A scissor lift's paired arms end in two rollers that run in channels, and this part joins the arms and carries the rollers. The channels' webs face each other 623 mm apart. Each roller is a 25.5 mm wide cam follower with a 3 mm sliding pad on its face; its stud is 20 mm thick and 40.5 mm long, the last 17 mm threaded M20 x 1.5. Shims of 0 to 5 mm, normally 2.5, go under each follower to suit the channels as welded. The arms are 30 mm wide and 70 mm deep, with centres 219.5 mm from the middle in one pair and 262 mm in the other; one design should serve both. A roller carries up to 5.5 kN. Build 600 a year.

A thick tube lets me weld the tie through both arms and put the studs straight into its ends. It is 32 x 7 mm S355, sawn to 560 mm: 623 less two followers, pads, normal shims and 0.5 mm of play a side.

Each end is bored 20.1 mm for 24 mm, which takes up to 23.5 mm of the stud's plain part, and then tapped M20 x 1.5. With no shims 16.5 mm of thread engages, with the full 5 mm still 11.5 mm. Reaming and tapping come after welding, so the rollers share one axis.

The worst bending is at the narrower pair of arms. The roller's middle is about 60 mm outside the last of the thread there: 5.5 kN x 60 mm on 2,730 mm³ is 121 MPa. The tie has no shoulders or flats, so the same piece slides into either pair of arms.

The model, in CadQuery:

```python
"""Roller tie."""

import cadquery as cq

PLAY = 0.5  # end play of pinned parts
FOLLOWER_W = 25.5
FOLLOWER_STUD = 20
FOLLOWER_STUD_L = 40.5
FOLLOWER_THREAD_L = 17
PAD_T = 3
SHIM = 2.5
CHASSIS_X, CHASSIS_T = 320, 2.5
CHASSIS_IN = CHASSIS_X - CHASSIS_T
RAIL = (65, 30, 6)
TIE_X = CHASSIS_IN - RAIL[2] - PLAY - PAD_T - FOLLOWER_W  # where the cam followers bear on their shims
SEAT_X = TIE_X - SHIM  # the tie's ends
ROLLER_TIE = (32, 7)
PIN_BORE = 20.1


def end_bored_tube(section, reach, *bores):
    diameter, wall = section
    part = cq.Workplane("XY").circle(diameter / 2).circle(diameter / 2 - wall).extrude(reach, both=True)
    for end in (">Z", "<Z"):
        for bore, depth in bores:
            part = part.faces(end).workplane().hole(bore, depth)
    return part


FOLLOWER_SEAT = (PIN_BORE, FOLLOWER_STUD_L - FOLLOWER_THREAD_L + 0.5)
FOLLOWER_TAP, FOLLOWER_CORE = (FOLLOWER_STUD, FOLLOWER_STUD_L + 4), (18.5, FOLLOWER_STUD_L + 12)  # M20 x 1.5


def make_roller_tie():
    return end_bored_tube(ROLLER_TIE, SEAT_X, FOLLOWER_SEAT, FOLLOWER_TAP, FOLLOWER_CORE)


result = make_roller_tie()
```
